- 50,000 a year: the cutting lever of one-handed bypass shears, for green stems up to 15 mm. Owners resharpen it. Sap and rain.
- Datum: pivot axis; sliding face z = 0; jaw +y, handle +x.
- Pivot: 7.95 mm journal; bolt head seats at z = 5.5.
- Opposing hook: reaches 64.5 mm from the pivot and must cover the edge when shut. Stroke 61°, ending 1.5° from the centre line, where the hook lever's flat stop waits at y = −27.3. The hook's back needs a stop when open.
- Spring: bore 8.9 mm, outside 11.1 mm, 31 N, seat at (12.5, −27.3).
- Latch: 3.1 mm pin at (4.3, −41.3), arms 4.5 mm apart, 0.55 mm of it for spring washers. It needs a parking stop.
- Grip scales: 87 × 12.8 mm, centred on x = 14, back from y = −50.5; 4 mm rivets 13, 41.5 and 70 mm behind their front.
- Hand: 300 N, 116 mm behind the pivot.

An edge that lasts in sap and can be resharpened points to stainless 420 at 52 HRC. Forging brings jaw, post, lug and tang out of one pair of dies. The edge is ground last, since a thin one would suffer in hardening.

- The edge is convex and bevelled at 23° on the outer side only, so the flat side can slide on the hook. That face leans 0.04 mm toward the hook at the point, to keep the edges touching.
- A 0.3 mm hollow behind the edge takes sap.
- The bore is ground to 8 mm, for 0.05 mm of play.
- The shoulder under the plate is milled to stop the hook's back. The post's flat tip is the closing stop.
- The latch lug is milled on both faces to 3.95 mm, which leaves the washers their 0.55 mm. A wall left standing beneath it parks the latch.
- The tang is 2.5 mm thick and runs the full length of the scales.

The part in CadQuery (millimetres):

```python
"""Blade half."""

from math import atan2, cos, degrees, radians, sin, tan
import cadquery as cq

SPREAD, STROKE = 32, 61  # angle of each open handle from the centre line; closing angle
PLATE, DRAFT = 5.5, 6
LAND_D, FIELD_Y, RELIEF = 23, -7, 0.7  # bearing land round the pivot, and the sunk field behind it
SHOULDER_SLOPE, SHOULDER_CORNER, SHOULDER_FOOT = 28, 4, 6  # where the neck grows to both sides of the parting
BLADE_SHOULDER = (7.5, -4)  # it runs on under the blade half, to stop the hook's back when open
STOP_PATH = [cq.Vector(8, -12.5), cq.Vector(8, -5), cq.Vector(13, -3)]  # of the cutter that faces this stop
CUTTER_D, STOP_RELIEF = 4, 0.1
NECK = [
    [(-2, -17.5, 1), (3, -18, 1), (8, -18.3, 1), (11.5, -18.6, 1), (13.5, -19.4, 1), (14.2, -20.8, 1.5),
     (13.6, -22.2, 2.6), (13, -24, 3.6), (13, -27.3, 3.6), (13.3, -30.5, 2.2), (13, -33.3, 1), (11, -37, 1),
     (8.6, -43.5, 1.2)],
    [(7.7, -54, 1.5)],
    [(20.3, -54, 1.8), (20, -47, 2.2), (20.6, -40.5, 3), (22.9, -33, 3.2), (24.2, -26, 3.2), (22.7, -19.5, 2.8),
     (18.4, -13.5, 2.1), (12.4, -7, 1.5), (9.3, -3, 0.8)]]
BLADE = [
    [(7.8, 2.5, 0.3)],
    [(9.5, 10.5, 0.3), (11.1, 16.5, 0.3), (11.5, 24, 0.3), (6.6, 46, 0.3)],
    [(-5.5, 61.7, 0.3)],
    [(-8.4, 64.4, 0.3), (-8.2, 57, 0.5), (-8.3, 50, 0.8), (-9, 38, 1.2), (-11, 27.5, 1.2), (-12.8, 18, 1.2),
     (-12.6, 12, 1.2), (-11, 7, 1), (-9.7, 0.5, 0.8), (-9.9, -5.5, 0.8)],
    [(-10.7, -11, 0.8), (-6.5, -14.7, 1)]]
CUTTING_EDGE, BEVEL = ((9.1, 11.3), -24, (20, 18), (52, 66)), 23
SET, SET_Y, POINT_Y = 0.04, 12, 63  # the point leans into the hook, so that the edges press with 5 N
HOLLOW_R, HOLLOW_DEPTH, HOLLOW_IN = 10, 0.3, 4.5  # sap hollow in the blade's inner face, behind its edge
POST_Y, POST_D, ROOT_D, POST_TIP, SEAT_X, SEAT_D = -27.3, 6.4, 7.4, -1.4, 12.5, 10.4
SHUT_STOP = STROKE / 2 - SPREAD  # on the centre line of the shut shears
PIP_R, PIP_X, PIP_Z = 1.5, 11.4, 2.9
GRIP_X, BOLSTER_Y, BOLSTER_GAP, BOLSTER_DRAFT = 14, -50.5, 0.4, 4
GRIP_L, GRIP_END_W, GRIP_MID_W, GRIP_CORNER = 87, 11.7, 12.8, 5
TANG = 2.5
RIVET_FIRST = 13
RIVET_PITCH = 28.5
BARREL_D = 4
RIVET_HOLE = BARREL_D + 0.2
RIVET_YS = [-RIVET_FIRST - k * RIVET_PITCH for k in range(3)]
PIVOT_D = 8
LEAD_IN = 0.4
LATCH_AT, LUG_W, LUG_T, LUG_CORNER = (4.3, -41.3), 9.2, 4.5, 3.2
LUG_UNDER = 3.3  # forged deeper and milled back, but for a wall that parks the latch clear of the handle
EYE_D = 6
PARKED = 8
BOW_D = 7
BOW_T = 0.15
BOW_FITTED = 0.4  # a nested pair presses with about 19 N, which is 1.1 N of drag at the bight
BOW_ROOM = BOW_D + 0.3  # cut into the wall
LUG_SEAT = BOW_FITTED + BOW_T - LUG_T / 2  # the lug is milled on both faces, since they set the washers' squeeze
WALL_SLANT, WALL_PLAY = 4, 0.2  # the wall meets only the corner of the lower eye
LUG_HOLE = 3.2
UP = cq.Vector(0, 0, 1)


def forged(runs):
    """The body above the parting: drafted walls that round over into a flat top."""
    ring = [p for run in runs for p in run]
    rim = [cq.Vector(x, y, 0) for x, y, _ in ring]
    ways = [(b - a).normalized() for a, b in zip(rim, rim[1:] + rim[:1])]
    inward = [UP.cross(a + b) * (1 / (1 + a.dot(b))) for a, b in zip(ways[-1:] + ways, ways)]
    sections = []
    for rise, share in (0, 0), (0.35, 0.06), (0.65, 0.23), (0.86, 0.5), (0.96, 0.76), (1, 1):
        z = rise * PLATE
        points = [p + n * (z * tan(radians(DRAFT)) + share * r[2]) + UP * z for p, n, r in zip(rim, inward, ring)]
        points.append(points[0])
        edges = []
        for run in runs:
            edges.append(cq.Edge.makeSpline(points[:len(run) + 1]))
            points = points[len(run):]
        sections.append(cq.Wire.assembleEdges(edges))
    return cq.Workplane(obj=cq.Solid.makeLoft(sections))


def web(outline, thickness):
    """A flat part of a forging, drafted both ways from the parting."""
    return cq.Workplane().placeSketch(outline).extrude(thickness / 2, taper=DRAFT).mirror("XY", union=True)


def grip_outline(front=0):
    outline = (
        cq.Workplane()
        .moveTo(GRIP_END_W / 2, -GRIP_L)
        .threePointArc((GRIP_MID_W / 2, -GRIP_L / 2), (GRIP_END_W / 2, front))
        .lineTo(-GRIP_END_W / 2, front)
        .threePointArc((-GRIP_MID_W / 2, -GRIP_L / 2), (-GRIP_END_W / 2, -GRIP_L))
        .close()
    )
    return cq.Sketch().face(outline.val()).vertices("<Y").fillet(GRIP_CORNER)


def field(shoulder):
    """Where the other half moves: the room under the sliding face, and the sunk field up to the sloping shoulder."""
    x, y = shoulder
    neck = (
        cq.Workplane(origin=(x + 20, y - 20, 0))
        .placeSketch(cq.Sketch().rect(40, 40).vertices().fillet(SHOULDER_CORNER))
        .extrude(PLATE + 1, taper=SHOULDER_SLOPE)
        .mirror("XY")
        .translate((0, 0, RELIEF))
    )
    land = (
        cq.Workplane()
        .circle(LAND_D / 2)
        .extrude(RELIEF)
        .union(cq.Workplane(origin=(0, FIELD_Y + 40, RELIEF / 2)).box(60, 80, RELIEF))
    )
    return (
        cq.Workplane(origin=(0, 25, RELIEF - (PLATE + 1) / 2))
        .box(60, 90, PLATE + 1)
        .cut(neck)
        .edges(cq.selectors.BoxSelector((x - 1, y - 15, RELIEF - 0.1), (x + 20, y + 1, RELIEF + 0.1)))
        .fillet(SHOULDER_FOOT)
        .cut(land)
    )


def bolster_step():
    """What lies behind the neck: a drafted step, with a radius where it meets the tang."""
    foot, lean = BOLSTER_Y + BOLSTER_GAP, PLATE * tan(radians(BOLSTER_DRAFT))
    return (
        cq.Workplane("YZ")
        .polyline([(BOLSTER_Y, -1), (BOLSTER_Y, TANG / 2), (foot, TANG / 2), (foot + lean, TANG / 2 + PLATE),
                   (BOLSTER_Y - 5, TANG / 2 + PLATE), (BOLSTER_Y - 5, -1)])
        .close()
        .extrude(2 * GRIP_X)
        .edges(cq.selectors.NearestToPointSelector((GRIP_X, foot, TANG / 2)))
        .fillet(BOLSTER_GAP)
    )


def lever(jaw, shoulder):
    """A jaw with what both forgings share: pivot plate, neck, tang and spring post."""
    profile = (
        cq.Sketch()
        .polygon([(POST_TIP, 0), (SEAT_X + 6, 0), (SEAT_X + 6, SEAT_D / 2), (SEAT_X + 0.1, SEAT_D / 2),
                  (SEAT_X - 0.3, ROOT_D / 2), (POST_TIP, POST_D / 2), (POST_TIP, 0)])
        .vertices(cq.selectors.NearestToPointSelector((POST_TIP, POST_D / 2, 0)))
        .fillet(POST_D / 2 - 0.2)
    )
    post = cq.Workplane(origin=(0, POST_Y, 0)).placeSketch(profile).revolve(360, (0, 0, 0), (1, 0, 0))
    half = (
        forged(NECK + jaw)
        .cut(bolster_step())
        .mirror("XY", union=True)
        .cut(field(shoulder))
        .union(web(grip_outline(front=1), TANG).translate((GRIP_X, BOLSTER_Y, 0)))
        .union(post)
    )
    for z in PIP_Z, -PIP_Z:
        half = half.union(cq.Workplane(origin=(PIP_X, POST_Y, z)).sphere(PIP_R))
    return half


def blade_forging():
    outline = cq.Sketch().rect(GRIP_X + 1, LUG_W).vertices().fillet(LUG_CORNER)
    lug = cq.Workplane(origin=(LATCH_AT[0] - LUG_W / 2 + (GRIP_X + 1) / 2, LATCH_AT[1], 0)).placeSketch(outline)
    upper = lug.extrude(LUG_T / 2, taper=DRAFT).faces(">Z").edges().fillet(0.7)
    under = lug.extrude(LUG_UNDER, taper=DRAFT).mirror("XY")
    return lever(BLADE, BLADE_SHOULDER).union(upper).union(under)


def ground_edge(start, heading, heel, belly):
    """From the heel to past the tip, with the metal on its left."""
    arcs, point = [], cq.Vector(*start)
    for radius, angle in heel, belly:
        centre = point - cq.Vector(cos(radians(heading)), sin(radians(heading)), 0) * radius
        arcs.append(cq.Edge.makeCircle(radius, centre, UP, heading, heading + angle))
        point, heading = arcs[-1].endPoint(), heading + angle
    return arcs


def bevel(edge, angle):
    """The wedge that the wheel takes off."""
    path, slope, high = ground_edge(*edge), tan(radians(angle)), PLATE + 1
    start, way = path[0].startPoint(), path[0].tangentAt(0)
    return (
        cq.Workplane(cq.Plane(start, way.cross(UP), way * -1))
        .polyline([(3, -3 * slope), (3, high), (-high / slope, high)])
        .close()
        .sweep(cq.Workplane(obj=cq.Wire.assembleEdges(path)))
    )


def sliding_face(half):
    level = half.faces("|Z").filter(lambda f: abs(f.Center().z) < 0.01)
    return max(level.vals(), key=lambda f: f.Area())


def hollow_path():
    """The centre of the ball that cuts the sap hollow, along the belly of the edge and out through the blade's back."""
    _, heading, heel, (radius, angle) = CUTTING_EDGE
    centre = ground_edge(*CUTTING_EDGE)[-1].arcCenter() + UP * (HOLLOW_DEPTH - HOLLOW_R)
    first = heading + heel[1]
    return cq.Edge.makeCircle(radius - HOLLOW_IN, centre, UP, first, first + angle)


def hollow():
    path = hollow_path()
    start, way = path.startPoint(), path.tangentAt(0)
    return (
        cq.Workplane(cq.Plane(start, way.cross(UP), way))
        .circle(HOLLOW_R)
        .sweep(cq.Workplane(obj=cq.Wire.assembleEdges([path])))
        .union(cq.Workplane(origin=start.toTuple()).sphere(HOLLOW_R))
    )


def stop_cutter():
    slots = []
    for start, end in zip(STOP_PATH, STOP_PATH[1:]):
        middle, way = (start + end) * 0.5, end - start
        slots.append(
            cq.Workplane(origin=(middle.x, middle.y, STOP_RELIEF))
            .slot2D(way.Length + CUTTER_D, CUTTER_D, degrees(atan2(way.y, way.x)))
            .extrude(-PLATE - 1)
        )
    return slots[0].union(slots[1])


forging = blade_forging()
lean = cq.Plane((0, SET_Y, 0), (1, 0, 0), (0, SET / (POINT_Y - SET_Y), 1))
point = (
    cq.Workplane(obj=cq.Solid.extrudeLinear(sliding_face(forging), cq.Vector(0, 0, -1)))
    .intersect(cq.Workplane(lean).box(200, 200, 5, centered=(True, True, False)))
)
shut_stop = (
    cq.Workplane()
    .box(POST_D, POST_D, POST_D)
    .translate((-POST_D / 2, POST_Y, 0))
    .rotate((0, 0, 0), (0, 0, 1), SHUT_STOP)
)
wall = (
    cq.Workplane()
    .box(LUG_W, LUG_W + 2, LUG_UNDER)
    .translate((EYE_D / 2 + WALL_PLAY - LUG_W / 2, 0, LUG_SEAT - LUG_UNDER / 2))
    .rotate((0, 0, 0), (0, 0, 1), -PARKED - WALL_SLANT)
    .translate((*LATCH_AT, 0))
)
bow_room = cq.Workplane(origin=(*LATCH_AT, LUG_SEAT)).circle(BOW_ROOM / 2).extrude(-LUG_UNDER)

half = (
    point.union(forging)
    .cut(bevel(CUTTING_EDGE, BEVEL))
    .cut(hollow())
    .cut(stop_cutter())
    .cut(shut_stop)
    .cut(wall)
    .cut(bow_room)
)

result = (
    half.copyWorkplane(cq.Workplane("XY", origin=(0, 0, PLATE)))
    .pushPoints([(0, 0)])
    .cskHole(PIVOT_D, PIVOT_D + 2 * LEAD_IN, 90)
    .pushPoints([LATCH_AT])
    .hole(LUG_HOLE)
    .pushPoints([(GRIP_X, BOLSTER_Y + y) for y in RIVET_YS])
    .hole(RIVET_HOLE)
)
```
